- Closes the top of an upright linear axis, and holds the upper ends of its front cover and motor cover.
- Datum: middle of the housing's back edge, on its top face.
- Housing: 98 mm wide, 32 mm deep forward; M3 threads at x ±44.5, 4 and 20 mm ahead.
- Front cover: crowned 3 mm shell, 78 mm wide, outer face 51 mm ahead; screw holes at x ±14.5, 6 mm below the datum.
- Motor cover: 98 mm wide, its top reaching 61 mm behind; from 14 mm below the datum its walls go on to 120 mm behind. M3 nuts under the top at x ±38, 21 and 52 mm behind.
- Slide: front face 40 mm ahead, rising to 8 mm below the datum. There it meets a rubber stop glued under the cap, 35.5 mm ahead, with about 320 N.
- A tool plate passes 54 mm ahead.
- Indoors, wiped with alcohol; 600 a year.

One plate, 8 mm thick, follows the outline of housing, front cover and the motor cover's top. Its crowned front ends 51 mm ahead and clears the tool plate by 3 mm.

The front cover needs something to screw to. A lug 36 mm wide hangs 11 mm down behind the shell, with two M3 threads. Between shell and slide there are 8 mm; the lug takes 7 and leaves 1 mm for the slide to pass.

The stop's 320 N tries to tip the cap about the housing's back edge. The two front screws take about 270 N each, which M3 bears easily. All eight screws from above are sunk 3.5 mm, so the top wipes clean.

Cap and lug are milled from one piece of 6061-T6 plate, which saves a joint. Grey powder coat finishes it.

CAD program (CadQuery, mm):

```python
"""Z top cap."""

import cadquery as cq

BOTH = (-1, 1)
CLEARANCE = {3: 3.4, 4: 4.5, 5: 5.5, 6: 6.6}
COUNTERBORE = {3: 6, 4: 7.5, 5: 9.5, 6: 11}

CAP_T = 8
NUT_IN = 11
COVER_T = 3
Z_HALF = 49
Z_DEPTH = 32
Z_COVER_HALF, Z_COVER_FLAT, Z_COVER_EDGE, Z_COVER_CROWN = 39, 25, 45, 51
LUG_HALF, LUG_T, LUG_H = 18, 7, 11
Z_BOX_D = 61
Z_CAP_SCREWS = [(s * 44.5, y) for s in BOTH for y in (-20, -4)]
Z_BOX_SCREWS = [(s * (Z_HALF - NUT_IN), y) for s in BOTH for y in (21, 52)]
LUG_THREADS = [(s * 14.5, -6) for s in BOTH]


def symmetric(half):
    return half + [(-c[0], *c[1:]) for c in half[::-1]]


rear = Z_BOX_D

# corners (x, y, radius)
corners = symmetric([
    (Z_HALF, rear, 1.5),
    (Z_HALF, -Z_DEPTH, 1.5),
    (Z_COVER_HALF + 1, -Z_DEPTH, 3.5),
    (Z_COVER_HALF, -Z_COVER_EDGE, 1),
    (Z_COVER_FLAT, -Z_COVER_CROWN, 30),
])

cap = cq.Workplane("XY").polyline([c[:2] for c in corners]).close().extrude(CAP_T)
for x, y, radius in corners:
    cap = cap.edges(cq.selectors.NearestToPointSelector((x, y, CAP_T / 2))).fillet(radius)

face = COVER_T - Z_COVER_CROWN
lug = cq.Workplane("XY", origin=(0, face, -LUG_H)).box(
    2 * LUG_HALF, LUG_T, LUG_H, centered=(True, False, False)
)
cap = cap.union(lug)  # carries the cover

cap = (
    cap.faces(">Z")
    .workplane(origin=(0, 0, CAP_T))
    .pushPoints(Z_CAP_SCREWS + Z_BOX_SCREWS)
    .cboreHole(CLEARANCE[3], COUNTERBORE[3], 3.5)
)
cap = (
    cap.copyWorkplane(cq.Workplane("XZ", origin=(0, face, 0)))
    .pushPoints(LUG_THREADS)
    .hole(3, LUG_T)
)

result = cap
```
